- Front half of the case for two mirror-image gear trains that drive a toy robot's wheels; the rear half meets it at y = 0.
- Datum: x from the middle, z from the floor. All shafts lie along x in the plane y = 0.
- Motors: can 10 mm deep, 8 mm high, 12 mm long; inner faces at x = ±4.3, z = 29.9; boss 3.6 mm; terminals at the outer ends.
- Gear pins, 1 mm: 16 mm long at z = 23.6, 26 mm long at z = 17.3. Cluster gears 6.4 mm long start at x = ±0.6 and ±5.4 respectively.
- Axles, 1.5 mm, at z = 11, from x = ±6.9 outward; gears from ±8.6 to ±11.5; collars from ±14 to ±14.6.
- Large gears are 10.6 mm across.
- Wheel hubs start at x = ±16.15. The body's floor opening ends at y = -6.7.
- Two body bosses, about 4 mm, cross at x = ±11.8, z = 22.4.
- Two thread-forming screws, 1.7 x 6 mm, hold the rear half at x = 0, z = 11 and 37.2; they reach 4.5 mm into this half.
- Up to 15 N on each wheel, 2.9 mm outside x = ±15.9. Greased, indoors. 200,000 a year.

With every shaft in the parting plane, each bearing can be a half-round seat in a rib. The shafts are laid in from behind and the other half closes the seats, so no bushes are needed. ABS moulding holds all the seats in one piece, which fixes the gear centres.

Walls are 1.1 mm and most ribs 1.2 mm. The axle runs in 1.6 mm seats, one in a rib at x = 7.2 to 8.4 and one in the side wall at 14.8 to 15.9. With 15 N on the wheel the outer seat carries about 22 N on 1.65 mm², or 13 MPa.

Ribs beside the gears leave them 0.1 to 0.2 mm of play at each end, measured where the ribs' chamfers end, 0.3 mm from the parting plane. The ribs' draft takes about 0.05 mm of that at the rims of the large gears, so the cluster gears' inner faces keep about 0.05 mm. Those that the cluster gears' inner faces run on have square roots; the others have 0.3 mm fillets.

Underneath, a bulge at each side drops to z = 3.1 round the output gear, while the middle stays up at 5.8. The body's bosses pass through 4.1 mm holes and locate the case. Two screw pilots, at z = 11 and 37.2, take the rear half.

The model, in build123d:

```python
"""Gearbox front."""

import math
from build123d import *

FRONT, REAR = -1, 1
LEFT, RIGHT = 1, -1
BOTH = (LEFT, RIGHT)
WALL = 1.5
DRAFT = 0.7  # degrees, on faces that run along the pull
SLOPE = math.tan(math.radians(DRAFT))
SHUT = math.tan(math.radians(4))  # at windows in the seam, where the mould's halves shut on each other
SEAM = 0.1
PLAY = 0.1  # of what turns: at each end, and across on the axles
LEAD = 0.3
REACH = 28  # from the seam to beyond the robot's body
FLOOR_Z, FLOOR_T = 7.3, 1.3
PILOT_D = 1.35
CLEAR_D = 1.9
PILOT_DEPTH = 6
BOSS_D, WELL_D, TUBE_D, SCREW_SEAT = 3.8, 3.6, 5.5, 1.5
BODY_SCREW = (11.8, 22.4)
WHEEL_D = 22
AXLE_Z = WHEEL_D / 2
AXLE_D = 1.5
AXLE_IN = 6.9
MODULE = 0.3
PINION_TEETH = 8
GEAR_TEETH = 34
CENTRES = MODULE * (PINION_TEETH + GEAR_TEETH) / 2
SECOND_Z, FIRST_Z, MOTOR_Z = (AXLE_Z + k * CENTRES for k in (1, 2, 3))
CLUSTER_L = 6.4
GEAR_PIN_D = 1
FIRST_X, SECOND_X, OUTPUT_X = 0.6, 5.4, 8.6  # inner face of each gear
FIRST_PIN_L, SECOND_PIN_L = 16, 26
MOTOR_X = 4.3
MOTOR_D = 10
MOTOR_FLATS = 8
MOTOR_L = 12
MOTOR_BOSS = 3.6
MOTOR_TAB_Y = 3
MOTOR_PLAY = 0.05  # round the motor's boss and at the end of its can; small, since it sets the mesh
CASE_Y, CASE_X, CASE_TOP, CASE_WALL, CASE_RIB = 6.6, 15.9, 35.5, 1.1, 1.2
CASE_FILLET, RIB_FILLET = CASE_WALL / 2, 0.3  # between its walls, and at the roots of ribs; outside, above the body's floor, the first is one wall more
CASE_MOTOR_X, CASE_STEP_Z = MOTOR_X + MOTOR_L + PLAY + CASE_WALL, MOTOR_Z - MOTOR_FLATS / 2 - MOTOR_PLAY - CASE_WALL
CASE_SCREWS = [(0, 11), (0, CASE_TOP + 1.7)]
CASE_BELLY, BULGE_Z, BULGE_X, BULGE_R = 5.8, 3.1, (6.7, 8.4), 3  # raised middle; underside, flank and corner of the bulges


def plane_y(y):
    """A sketch plane across y whose own x and y are the robot's x and z; it faces the front."""
    return Plane.XZ.offset(-y)


def along_x(hand, x, z):
    """The place of a round piece on one side: its z points outward, its x up."""
    return Plane((hand * x, 0, z), x_dir=(0, 0, 1), z_dir=(hand, 0, 0)).location


def drafted(point, normal, side, slope=SLOPE):
    """The plane through a point, leaning toward one half's pull by the draft."""
    return Plane(point, z_dir=Vector(normal).normalized() + Vector(0, side * slope, 0))


def shut_off(window, plane):
    """What cuts a window, as far as a leaning plane just outside the wall."""
    return window.split(plane, Keep.BOTTOM)


def post(x, z, d, tip, root, slope=SLOPE):
    """A round post or core pin along y: d across at its tip, and wider toward its root."""
    length, at = abs(root - tip), Plane((x, tip, z), z_dir=(0, root - tip, 0))
    return Solid.make_cone(d / 2, d / 2 + slope * length, length, at) if slope else Solid.make_cylinder(d / 2, length, at)


def pilot(x, z, mouth, way, depth=PILOT_DEPTH):
    """The hole for a thread-forming screw, with its lead-in."""
    return post(x, z, PILOT_D - SLOPE * depth, mouth + way * depth, mouth) + post(x, z, PILOT_D, mouth + way * 0.4, mouth - way * 0.1, 0.6)


def rib(x0, x1, z0, z1, tip, root, slope=SLOPE, lead=0.0):
    """A rib or a core along y: as given at its tip, and wider toward its root. lead: a chamfer along both flanks."""
    start = [(tip, -lead, 0), (tip + math.copysign(lead, root - tip), 0, slope * lead)] if lead else [(tip, 0, 0)]
    grow = slope * abs(root - tip)
    with BuildPart() as bar:
        for y, grow_x, grow_z in (*start, (root, grow, grow)):
            with BuildSketch(plane_y(y)):
                with Locations(((x0 + x1) / 2, (z0 + z1) / 2)):
                    Rectangle(abs(x1 - x0) + 2 * grow_x, abs(z1 - z0) + 2 * grow_z)
        loft(ruled=True)
    return bar.part


def slab_x(points, width):
    """An outline (y, z), drawn out along x to both sides."""
    with BuildPart() as slab:
        with BuildSketch(Plane.YZ):
            with BuildLine():
                Polyline(*points, close=True)
            make_face()
        extrude(amount=width / 2, both=True)
    return slab.part


def rod_x(x0, x1, z, d):
    return Solid.make_cylinder(d / 2, abs(x1 - x0), Plane((min(x0, x1), 0, z), x_dir=(0, 0, 1), z_dir=(1, 0, 0)))


def case_prism(side, low, inset=0.0):
    """The outline of one gearbox half with its bulges run down to a level, drawn out with draft. An inset one starts as far beyond the seam."""
    foot = BULGE_X[0] + (BULGE_X[1] - BULGE_X[0]) * (CASE_BELLY - low) / (CASE_BELLY - BULGE_Z)
    line = [(BULGE_X[0], CASE_BELLY), (foot, low), (CASE_X, low), (CASE_X, CASE_STEP_Z - (CASE_MOTOR_X - CASE_X)), (CASE_MOTOR_X, CASE_STEP_Z), (CASE_MOTOR_X, CASE_TOP)]
    with BuildPart() as prism:
        with BuildSketch(plane_y(-side * inset)):
            with BuildLine():
                Polyline(*line, *[(-x, z) for x, z in line[::-1]], close=True)
            make_face()
            if inset:
                offset(amount=(SLOPE - 1) * inset, kind=Kind.INTERSECTION)
        extrude(amount=-side * CASE_Y, taper=DRAFT)
    return prism.part


def case_form(side):
    """The outside of one gearbox half. Only its two bulges and raised middle show."""
    deep, low, r, hidden = CASE_Y, BULGE_Z, BULGE_R, drafted((0, 0, FLOOR_Z + FLOOR_T), (0, 0, 1), side)
    with BuildPart() as form:
        add(case_prism(side, 0))
        split(bisect_by=hidden, keep=Keep.BOTTOM)
        with BuildSketch(Plane.YZ):
            with BuildLine():
                Polyline((side * (deep + 0.01), low + r + SLOPE * deep), (side * (deep + 1), CASE_TOP + 1), (-side, CASE_TOP + 1), (-side, low), (side * (deep - r), low + SLOPE * deep))
                RadiusArc((side * (deep - r), low + SLOPE * deep), (side * (deep + 0.01), low + r + SLOPE * deep), -side * (r + 0.01))
            make_face()
        extrude(amount=REACH, both=True, mode=Mode.INTERSECT)
        with BuildPart() as upper:
            add(case_prism(side, 0))
            split(bisect_by=hidden)
            fillet(upper.edges().filter_by(lambda e: side * e.center().Y > PLAY and e.center().Z > AXLE_Z), CASE_FILLET + CASE_WALL)
    return form.part


def case_hollow(side):
    """The room between the walls, with all its corners rounded."""
    inset = CASE_WALL + CASE_FILLET
    with BuildPart() as room:
        add(case_prism(side, BULGE_Z, inset))
        back_face = room.faces().sort_by(Axis((0, 0, 0), (0, side, 0)))[-1]
        fillet(back_face.edges().group_by(Axis.Z)[0], BULGE_R - inset)
        offset(amount=CASE_FILLET)
    return room.part


def motor_can(gap=0.0):
    with BuildSketch() as can:
        Circle(MOTOR_D / 2 + gap)
        Rectangle(MOTOR_FLATS + 2 * gap, 2 * MOTOR_D, mode=Mode.INTERSECT)
    return can.sketch


def case_outside(side):
    with BuildPart() as form:
        add(case_form(side))
        add(post(*CASE_SCREWS[1], BOSS_D + 0.5, side * (CASE_Y - 0.3 if side == FRONT else SCREW_SEAT), 0))
        for hand in BOTH:  # the body's bosses pass through and locate the case
            add(post(hand * BODY_SCREW[0], BODY_SCREW[1], (BOSS_D if side == FRONT else TUBE_D) + 0.3, side * (CASE_Y - WALL), side * REACH), mode=Mode.SUBTRACT)
        if side == REAR:
            add(post(*CASE_SCREWS[0], WELL_D, SCREW_SEAT, REACH), mode=Mode.SUBTRACT)
            add([post(x, z, CLEAR_D, -1, SCREW_SEAT + 0.5, 0) for x, z in CASE_SCREWS], mode=Mode.SUBTRACT)
    return form.part


def case_ribs(side):
    """Ribs and screw boss, with round roots on the back and top walls."""
    tip, root, end = -side * PLAY, side * (CASE_Y - 0.5), FIRST_X + CLUSTER_L + PLAY
    ribs = [(end, FIRST_PIN_L / 2 + CASE_RIB - 0.3, FIRST_Z - 1.6, FIRST_Z + 1.6),  # end of the first pin
            (SECOND_X + CLUSTER_L + PLAY, SECOND_PIN_L / 2 + CASE_RIB - 0.4, SECOND_Z - 1.6, SECOND_Z + 1.6),  # end of the second pin
            (OUTPUT_X - 2 * PLAY - CASE_RIB, OUTPUT_X - 2 * PLAY, BULGE_Z, AXLE_Z + 2.4),  # inner bearing of the axle
            (MOTOR_X - PLAY - CASE_RIB, MOTOR_X - PLAY, MOTOR_Z - 3.4, CASE_TOP),  # the motor's nose
            (end, end + CASE_RIB, FIRST_Z, CASE_TOP)]  # its cradle
    thrust = [(PLAY - FIRST_X, FIRST_X - PLAY, FIRST_Z),  # the cluster gears' faces run on these, so their roots stay square
              *[(hand * (SECOND_X - PLAY - CASE_RIB), hand * (SECOND_X - PLAY), SECOND_Z) for hand in BOTH]]
    start, deep, top, far = 2 * LEAD, CASE_Y - CASE_WALL + 0.01, CASE_TOP - CASE_WALL + 0.01, CASE_TOP + 2
    walls = slab_x([(side * y, z) for y, z in ((start, top - SLOPE * start), (deep, top - SLOPE * deep), (deep, 0), (REACH, 0), (REACH, far), (start, far))], 2 * REACH)
    with BuildPart() as frame:
        add([rib(hand * x0, hand * x1, z0, z1, tip, root, 0.009, LEAD + PLAY) for x0, x1, z0, z1 in ribs for hand in BOTH])
        add(post(*CASE_SCREWS[0], BOSS_D if side == FRONT else TUBE_D, tip, root))
        add(walls)
        inner = frame.edges().filter_by(lambda e: 2 * start < side * e.center().Y < CASE_Y and abs(e.center().X) < CASE_X)
        fillet(inner.filter_by(lambda e: walls.distance_to(e.center()) < 0.001), RIB_FILLET)
        add([rib(x0, x1, z - 2, z + 2, tip, root, 0.009, LEAD + PLAY) for x0, x1, z in thrust])
    return frame.part


def case_room(side):
    """Its ribs have half-round seats, which carry axles, pins and motors."""
    window = MOTOR_TAB_Y + 0.9
    with BuildPart() as room:
        add(case_hollow(side))
        add(case_ribs(side), mode=Mode.SUBTRACT)
        if side == FRONT:
            add([pilot(x, z, 0, FRONT, CASE_Y - 1.3) for x, z in CASE_SCREWS])
        for z, length in ((FIRST_Z, FIRST_PIN_L), (SECOND_Z, SECOND_PIN_L)):
            add(rod_x(-length / 2 - SEAM, length / 2 + SEAM, z, GEAR_PIN_D))
        for hand in BOTH:
            axle_end, motor_end = (drafted((hand * wall, side * window, 0), (hand, 0, 0), side, SHUT) for wall in (CASE_X, CASE_MOTOR_X))
            add(shut_off(rod_x(hand * AXLE_IN, hand * (CASE_X + 1), AXLE_Z, AXLE_D + PLAY), axle_end))
            boss_seat = rod_x(hand * (MOTOR_X - 2), hand * (CASE_MOTOR_X + 1), MOTOR_Z, MOTOR_BOSS + MOTOR_PLAY)
            terminals = rib(hand * (MOTOR_X + MOTOR_L - 1), hand * (CASE_MOTOR_X + 1), MOTOR_Z - 0.8, MOTOR_Z + 0.8, side * window, -side, SHUT)
            add([boss_seat, terminals])
            extrude(along_x(hand, MOTOR_X - MOTOR_PLAY, MOTOR_Z) * motor_can(0.02), amount=MOTOR_L + MOTOR_PLAY)
            split(bisect_by=motor_end, keep=Keep.BOTTOM)
    return room.part


side = FRONT

with BuildPart() as case:
    add(case_outside(side))
    add(case_room(side), mode=Mode.SUBTRACT)

result = case.part
```
